A safety scanner of 1.2 kg stands in the nose of a robot and looks out through an open slot. It needs a mount that lets us square it to the robot. The mount should also screen the electrics behind from whatever comes in through the slot.

Take the nose floor as z 0, the scanner's flat back as x 0 (rearward positive), and the robot's middle as y 0. The scanner has four M5 threads in its back, at y ±36.5 and z 37 and 97. Its plug comes out at z 109, y 0, and its cable needs a 30 mm grommet. The floor offers M5 nuts at x 26, y ±35. Upright ribs stand at y ±56, and the cover's underside is at z 194. The robot shakes over floor joints. 50 a year.

Back plate and foot make a simple angle: one piece of 3 mm S235, laser cut, folded once and zinc plated.

The upright does the screening, so it is larger than the scanner needs. It is 100 wide, 6 short of each rib, and 183 high, which leaves 11 under the cover. It carries four 5.5 holes for the scanner, and the 30 mm hole for the grommet behind the plug.

The foot is 38 long. Its two screw holes are slots with 3 mm of travel fore and aft. Sliding one side forward and the other back turns the scanner by about 2.5° either way (1.5 over 35), and that is how it is squared before the screws are tightened. The screws come from above, behind the upright, so they can be reached with the scanner in place.

CAD program (CadQuery, mm):

```python
"""Scanner bracket, drawn where it stands in the robot: the scanner's back is at x = -467, and the top of the nose floor at z = 103."""

import cadquery as cq

SIDES = (-1, 1)
CLEAR = {3: 3.4, 4: 4.5, 5: 5.5, 6: 6.6, 8: 9}  # clearance holes, ISO 273
PLATE = 3
FLOOR_Z = 100
BAFFLE_TOP = 286
FLOOR_TOP = FLOOR_Z + PLATE
RIB_Y = 56
LANE_Z = 212
WAY_D = 30
FRONT_SCANNER_X, FRONT_SCANNER_Z, FRONT_SCANNER, FRONT_SCANNER_HOLES = -520, 115, (106, 102, 152), (73, 60)
SCANNER_BACK, SCANNER_FOOT, SCANNER_FOOT_HOLES = FRONT_SCANNER_X + FRONT_SCANNER[0] / 2, 38, (26, 70)
BEND_R = 4

SCANNER_FOOT_SCREWS = [(SCANNER_BACK + SCANNER_FOOT_HOLES[0], s * SCANNER_FOOT_HOLES[1] / 2) for s in SIDES]

part = (
    cq.Workplane("XZ")
    .polyline([
        (SCANNER_BACK, BAFFLE_TOP),
        (SCANNER_BACK, FLOOR_TOP),
        (SCANNER_BACK + SCANNER_FOOT, FLOOR_TOP),
        (SCANNER_BACK + SCANNER_FOOT, FLOOR_TOP + PLATE),
        (SCANNER_BACK + PLATE, FLOOR_TOP + PLATE),
        (SCANNER_BACK + PLATE, BAFFLE_TOP),
    ])
    .close()
    .extrude(RIB_Y - 6, both=True)
    .edges(cq.selectors.NearestToPointSelector((SCANNER_BACK + PLATE, 0, FLOOR_TOP + PLATE)))
    .fillet(BEND_R)
    .edges(cq.selectors.NearestToPointSelector((SCANNER_BACK, 0, FLOOR_TOP)))
    .fillet(BEND_R + PLATE)
)

scanner_holes = (
    cq.Workplane("YZ", origin=(SCANNER_BACK, 0, FRONT_SCANNER_Z + 55))
    .rarray(*FRONT_SCANNER_HOLES, 2, 2)
    .circle(CLEAR[5] / 2)
    .extrude(PLATE)
)
way = cq.Workplane("YZ", origin=(SCANNER_BACK, 0, LANE_Z)).circle(WAY_D / 2).extrude(PLATE)

# slots, to square the scanner
foot_slots = (
    cq.Workplane("XY", origin=(0, 0, FLOOR_TOP))
    .pushPoints(SCANNER_FOOT_SCREWS)
    .slot2D(3 + CLEAR[5], CLEAR[5])
    .extrude(PLATE)
)

result = part.cut(scanner_holes).cut(way).cut(foot_slots)
```
